At the rear of a servo stator, twelve coils end in 24 wires that are soldered into a ring-shaped board. One piece insulates this end of the core, guides the wires and holds the board. Datum: the core's end face, on the axis, first tooth at 0°; mm.

- Teeth 11 wide, radius 39 to 54; bore radius 37. Three core holes, 2.5 across, radius 57.5, at 0°, 120°, 240°.
- Coils of 1.06 wire, about 1.14 over its enamel, built up 3.5 at radius 40, 7.1 at the yoke. Behind the shoes, slot liners 0.25 thick, then slot wedges 0.8 thick; they stand 2 and 8 out of the core.
- Board: 116 outside, 1.6 thick, underside 12 from the core. Wire holes at radius 55, 7.5° either side of each tooth. Rim notches 0.8 deep, 4.4 wide, at 15°, 165°, 285°.
- Phase lead tips poke through the board at radius 55, at 210°, 240°, 330°.
- Housing bore 120; free height 19.
- 155 °C, varnished; 20,000 a year.

Soldering goes quickly only if all 24 wires already stand under their holes. Each tooth therefore has two posts with slots that stand the 1.06 mm wire upright at radius 55. They are 1.10 mm wide at the foot, where they grip it, and open slightly toward the top. Over its enamel the wire is about 1.14 mm, which leaves a grip of 0.04 mm. A foot sized on the bare copper, at 1.02 mm, would nip it by 0.12 mm, more than the enamel's whole 0.08 mm, and could scrape it bare.

The posts and the outer walls are 12 mm high and carry the board. A shallow gap in the middle of each outer wall clears the phase lead tips. Three hooks pass through the board's notches and catch 0.6 mm of its top, with 0.1 mm of play.

PPS-GF40 suits the heat and is stiff enough for small hooks. Under each barb the ring has a window, so a tongue of the mould forms the undercut from the core side and no slide is needed.

The saddles are 3 mm high with 1 mm edge rounds, and the inner walls stand 7 mm, above the coil's 6.5 mm there. Three 2.59 mm pegs press into the core.

The part in CadQuery (millimetres):

```python
"""Lead insulator. The end ring on the side of the leads: slotted posts stand the coils' ends upright under their holes, and three hooks hold the ring board down."""

from math import cos, radians, sin, tan
import cadquery as cq

SLOTS = 12
TOOTH_W = 11
SHOE_BACK = 39
YOKE_FACE = 54
YOKE_R = 10
HALF_SLOT = 180 / SLOTS
PEG_AT, PEG_HOLE, PEG_FIT, PEG_L, PEGS = 57.5, 2.5, 0.09, 4, 3
INSULATOR_D, INSULATOR_T, SADDLE_H, SADDLE_R = 119, 2, 3, 1
INNER_WALL_T, INNER_WALL_W, INNER_WALL_H = 1.5, 17, 7
OUTER_WALL_T, OUTER_WALL_W, OUTER_WALL_H = 2, 22, 12
LINER_T = 0.25
WEDGE_T = 0.8
COIL_FACE = SHOE_BACK + LINER_T + WEDGE_T + 0.05
LEAD_R = 55
LEAD_ANGLE = 7.5
LEAD_D, ENAMEL = 1.06, 0.08    # bare wire, and what its enamel adds
BOARD_T = 1.6
RING_OD = 116
HOOK_ANGLES, HOOK_W, HOOK_T, HOOK_NOTCH, HOOK_BARB = (15, 165, 285), 3.6, 1.4, 0.8, 0.6    # uneven, so that the board fits one way only


def polar(r, angle):
    return r * cos(radians(angle)), r * sin(radians(angle))


def wall(x, y, thickness, width, radius, height):
    """A drafted wall with rounded corners, standing on z = 0 and centred on x, y."""
    profile = cq.Sketch().rect(thickness, width).vertices().fillet(radius)
    return cq.Workplane("XY", origin=(x, y, 0)).placeSketch(profile).extrude(height, taper=1)


def inner_wall():
    """The cheek at the shoe, with a step towards the coil."""
    back, half = SHOE_BACK - INNER_WALL_T, INNER_WALL_W / 2
    step = TOOTH_W / 2 - SADDLE_R    # keeps the wire off the shoe, which leaves room for the wedge's head
    profile = (
        cq.Sketch()
        .polygon([
            (back, -half), (SHOE_BACK, -half), (SHOE_BACK, -step), (COIL_FACE, -step),
            (COIL_FACE, step), (SHOE_BACK, step), (SHOE_BACK, half), (back, half), (back, -half),
        ])
        .vertices(">X")
        .fillet(0.4)
        .reset()
        .vertices(">Y or <Y")
        .fillet(0.5)
    )
    return cq.Workplane("XY").placeSketch(profile).extrude(INNER_WALL_H, taper=1)


def tooth_saddle():
    """Saddle and two cheeks for one end of a coil; z = 0 lies on the core, the tooth runs along X."""
    return (
        cq.Workplane("XY", origin=(SHOE_BACK - 0.5, 0, 0))
        .box(YOKE_FACE - SHOE_BACK + 1, TOOTH_W, SADDLE_H, centered=(False, True, False))
        .edges("|X and >Z")
        .fillet(SADDLE_R)
        .union(inner_wall())
        .union(wall(YOKE_FACE + OUTER_WALL_T / 2, 0, OUTER_WALL_T, OUTER_WALL_W, 0.5, OUTER_WALL_H))
    )


def end_ring(saddle):
    """One moulding for a whole end of the core; its pegs are pressed into the pack."""
    opening = (
        cq.Workplane("XY")
        .polygon(SLOTS, 2 * YOKE_FACE / cos(radians(HALF_SLOT)))
        .extrude(INSULATOR_T)
        .edges("|Z")
        .fillet(YOKE_R)
        .rotate((0, 0, 0), (0, 0, 1), HALF_SLOT)
    )
    ring = cq.Workplane("XY").circle(INSULATOR_D / 2).extrude(INSULATOR_T).cut(opening)
    for k in range(SLOTS):
        ring = ring.union(saddle.rotate((0, 0, 0), (0, 0, 1), k * 360 / SLOTS))
    pegs = (
        cq.Workplane("XY")
        .polarArray(PEG_AT, 0, 360, PEGS)
        .circle((PEG_HOLE + PEG_FIT) / 2)
        .extrude(-PEG_L)
        .faces("<Z")
        .edges()
        .chamfer(0.4)
    )
    return ring.union(pegs)


LEAD_SPOTS = [polar(LEAD_R, -LEAD_ANGLE), polar(LEAD_R, LEAD_ANGLE)]
HOOK_R, HOOK_Z = RING_OD / 2 - HOOK_NOTCH + 0.1, OUTER_WALL_H + BOARD_T + 0.1


def hook_window():
    """The room under a hook's barb, which is open through the ring."""
    flare = 2 * HOOK_Z * tan(radians(0.6))
    return cq.Workplane("XY", origin=(HOOK_R - 2, 0, 0)).rect(4 + flare, HOOK_W + flare).extrude(HOOK_Z, taper=0.6)


def board_hook():
    tip, back, top = HOOK_R - 0.1 - HOOK_BARB, HOOK_R + HOOK_T, HOOK_Z + 2
    side = (
        cq.Workplane("YZ")
        .polyline([(-HOOK_W / 2, 0), (HOOK_W / 2, 0), (HOOK_W / 2 - 0.2, top), (0.2 - HOOK_W / 2, top)])
        .close()
        .extrude(RING_OD)
    )
    return (
        cq.Workplane("XZ")
        .polyline([(tip - 0.2, 0), (back + 0.2, 0), (back, top), (HOOK_R + 0.3, top), (tip, HOOK_Z + 0.4)])
        .close()
        .extrude(HOOK_W, both=True)
        .intersect(side)
    )


saddle = tooth_saddle()
for x, y in LEAD_SPOTS:
    saddle = saddle.union(wall(x + 1.3, y, 2.4, 3.6, 0.8, OUTER_WALL_H))
grip = LEAD_D + ENAMEL - 0.04    # grips the enamel without scraping it
lead_slots = (
    cq.Workplane("XY", origin=(0, 0, SADDLE_H))
    .pushPoints([(x - 0.5, y) for x, y in LEAD_SPOTS])
    .slot2D(1 + grip, grip)
    .extrude(OUTER_WALL_H - SADDLE_H, taper=-0.5)
)
lead_notch = (
    cq.Workplane("YZ")
    .polyline([(-2, OUTER_WALL_H - 2), (2, OUTER_WALL_H - 2), (2.5, OUTER_WALL_H + 1), (-2.5, OUTER_WALL_H + 1)])
    .close()
    .extrude(RING_OD)
)    # clears a phase lead's tip
saddle = saddle.cut(lead_slots).cut(lead_notch)

part = end_ring(saddle)
for a in HOOK_ANGLES:
    part = part.union(board_hook().rotate((0, 0, 0), (0, 0, 1), a))
    part = part.cut(hook_window().rotate((0, 0, 0), (0, 0, 1), a))

result = part
```
